- **Job:** joins a guided hydraulic cylinder to the roller that presses a steel beam down while it is cut.
- **Above:** the cylinder's tool plate, 80 x 190 mm, has four M8 threads at 50 x 130 mm about its middle, which is the datum.
- **Below:** an upright lug, 80 mm wide and 20 mm thick, joins on with its inner face 115 mm behind the datum. The roller's axle sticks out forward from that lug.
- **Load:** 3.2 kN upward on the roller, 4.8 kN at peak. With the widest beam it acts 92 mm ahead of the datum.
- **Surroundings:** sparks and mill scale.
- **Quantity:** 24 a year.

The axle is held at one end only, so the load reaches this plate as a bending moment through the lug. That moment sets the thickness.

At the lug's inner face it is 4.8 kN × (115 + 92) mm = 1.0 kN m. A plate 80 mm wide and 20 mm thick has a section modulus of 5,333 mm³, so it sees 187 MPa at peak and about 124 MPa at the rated load. S235 carries that, though without much to spare at peak.

The plate is as wide as the tool plate and the lug. It runs from 90 mm ahead of the datum to 145 mm behind it, which puts the whole 20 mm lug under it, with a 10 mm ledge behind. A plate that ended flush with the lug's outer face, at 135 mm, would leave no ledge for a fillet weld on that side, and that is the side that the load pulls open. With the ledge, the lug has an 8 mm fillet on both sides. At peak the outer one takes about 1.0 kN m / 20 mm = 50 kN, or 110 MPa in its throat.

It is laser cut as a plain rectangle. The four 9 mm holes for the M8 screws are drilled afterwards.

The part in CadQuery (millimetres):

```python
"""Hold-down plate."""

import cadquery as cq

CLEAR = {3: 3.4, 4: 4.5, 5: 5.5, 6: 6.6, 8: 9, 10: 11, 12: 13.5, 16: 17.5}  # clearance holes, ISO 273 medium
HOLD_PLATE_T = 20
HOLD_PLATE_SCREWS = (50, 130)
HOLD_LUG_Y = 115
HOLD_LUG_T = 20
HOLD_LEDGE = 10  # behind the lug, for its outer fillet weld

REAR_Y = HOLD_LUG_Y + HOLD_LUG_T + HOLD_LEDGE

plate = (
    cq.Workplane("XY")
    .moveTo(0, (REAR_Y - 90) / 2)
    .rect(80, REAR_Y + 90)
    .extrude(-HOLD_PLATE_T)
    .faces(">Z")
    .workplane(origin=(0, 0, 0))
    .rarray(*HOLD_PLATE_SCREWS, 2, 2)
    .hole(CLEAR[8])
)

result = plate
```
